This stub axle joins a rover's wheel to its gearmotor. Take the wheel's seating face as zero, and measure inward.

- **Wheel:** a 20 mm centring bore, 7 mm deep, and four M5 screws on a 40 mm circle.
- **Bearings:** two angular-contact bearings, 25 × 42 × 9, side by side from 20 to 38 mm. They must be drawn up without play.
- **Seal:** a lip seal for a 30 mm shaft, from 10 to 15 mm. The housing's end face is at 10 mm.
- **Motor:** a hexagon shaft, 12 mm across flats, from 24 to 46 mm, which may slide but must not rattle.

Torque peaks at 30 N m. The wheel carries up to 590 N, 9 mm inward, while its rim, 175 mm out, is pushed sideways with 350 N. Expect dust, and −170 to 120 °C. Twelve a year.

Everything here is round except the drive, so I turn it from stainless bar and broach the hexagon into its end. Left bare, the seal seat would be too soft: 304 has about 200 HB, and under a lip that runs in dust a shaft needs at least 45 HRC, some 420 HB, or grit grooves it and the seal leaks. So I have the seat turned to 29.9 mm, hard-chromed and ground back to 30 mm, which leaves 0.05 mm of chrome at some 65 HRC. All else is masked meanwhile, so that the bearings' seat and shoulder, the threads and the pilot keep their size.

A 56 mm flange, 8 mm thick, takes the four M5 threads. It stops 2 mm short of the housing, and that narrow gap keeps coarse dust from the lip. A 20 mm pilot, 6 mm long, centres the wheel.

Behind the 30 mm seal seat a shoulder stops the bearings, and an M25 × 1.5 thread takes a lock nut that clamps them. The clamp matters: 304 shrinks more than bearing steel, so at −170 °C the rings lose their 0.01 mm of interference.

A 15 mm bore saves weight. At the bearings' shoulder, side push and weight make 350 × 175 + 590 × 11 N mm = 68 N m, and the section of 25 over 15 mm sees 51 MPa.

The part in CadQuery (millimetres):

```python
"""Axle. z = 0 is the wheel's seating face and z points outward, so the brief's inward distances are negative here."""

import math
import cadquery as cq

PRESS = 0.01
SLIP = 0.03
LEAD_IN = 0.5

MAIN_BEARING = (25, 42)
BEARING_W = 9
SEAL_BORE = 30  # finished size: turned to 29.9, hard-chromed and ground
WHEEL_X = 237
SPIDER_SEAT = 9
HUB_PILOT_D = 20
HUB_PILOT_L = 6
HUB_BOLTS = (40 / 2, 45, 360, 4)  # radius, start angle, sweep, count
HUB_BOLT_D = 5
DRIVE_X = 156
HOUSING_SEAT = 52
AXLE_X = WHEEL_X + SPIDER_SEAT
AXLE_FLANGE_D = 56
AXLE_FLANGE_T = 8
AXLE_L = 46
AXLE_HEX = 12
AXLE_HEX_L = 24
AXLE_BORE_D = 15
AXLE_RELIEF_D = 22.6
AXLE_RELIEF_W = 2.5
AXLE_NUT_Z = DRIVE_X + HOUSING_SEAT - AXLE_X
AXLE_SHOULDER = AXLE_NUT_Z + 2 * BEARING_W
SHAFT_R = (MAIN_BEARING[0] + PRESS) / 2
PILOT_R = (HUB_PILOT_D - SLIP) / 2

# The turned section's corners (radius, z), lead-ins included
AXLE_PROFILE = [
    (0, -AXLE_L),
    (12.5 - LEAD_IN, -AXLE_L),
    (12.5, -AXLE_L + LEAD_IN),
    (12.5, AXLE_NUT_Z + 1 - AXLE_RELIEF_W),
    (AXLE_RELIEF_D / 2, AXLE_NUT_Z + 1 - AXLE_RELIEF_W),
    (AXLE_RELIEF_D / 2, AXLE_NUT_Z + 1),
    (SHAFT_R, AXLE_NUT_Z + 1),
    (SHAFT_R, AXLE_SHOULDER),
    (SEAL_BORE / 2 - LEAD_IN, AXLE_SHOULDER),
    (SEAL_BORE / 2, AXLE_SHOULDER + LEAD_IN),
    (SEAL_BORE / 2, -AXLE_FLANGE_T),
    (AXLE_FLANGE_D / 2 - LEAD_IN, -AXLE_FLANGE_T),
    (AXLE_FLANGE_D / 2, -AXLE_FLANGE_T + LEAD_IN),
    (AXLE_FLANGE_D / 2, -LEAD_IN),
    (AXLE_FLANGE_D / 2 - LEAD_IN, 0),
    (PILOT_R, 0),
    (PILOT_R, HUB_PILOT_L - LEAD_IN),
    (PILOT_R - LEAD_IN, HUB_PILOT_L),
    (AXLE_BORE_D / 2, HUB_PILOT_L),
    (AXLE_BORE_D / 2, AXLE_HEX_L - AXLE_L),
    (0, AXLE_HEX_L - AXLE_L),
]

hex_socket = (
    cq.Workplane("XY", origin=(0, 0, -AXLE_L))
    .polygon(6, AXLE_HEX / math.cos(math.radians(30)))
    .extrude(AXLE_HEX_L)
)
bolt_holes = (
    cq.Workplane("XY")
    .polarArray(*HUB_BOLTS)
    .circle(HUB_BOLT_D / 2)
    .extrude(-AXLE_FLANGE_T)
)

axle = (
    cq.Workplane("XZ")
    .polyline(AXLE_PROFILE)
    .close()
    .revolve(360, (0, 0, 0), (0, 1, 0))
    .cut(hex_socket)
    .cut(bolt_holes)
)

result = axle
```
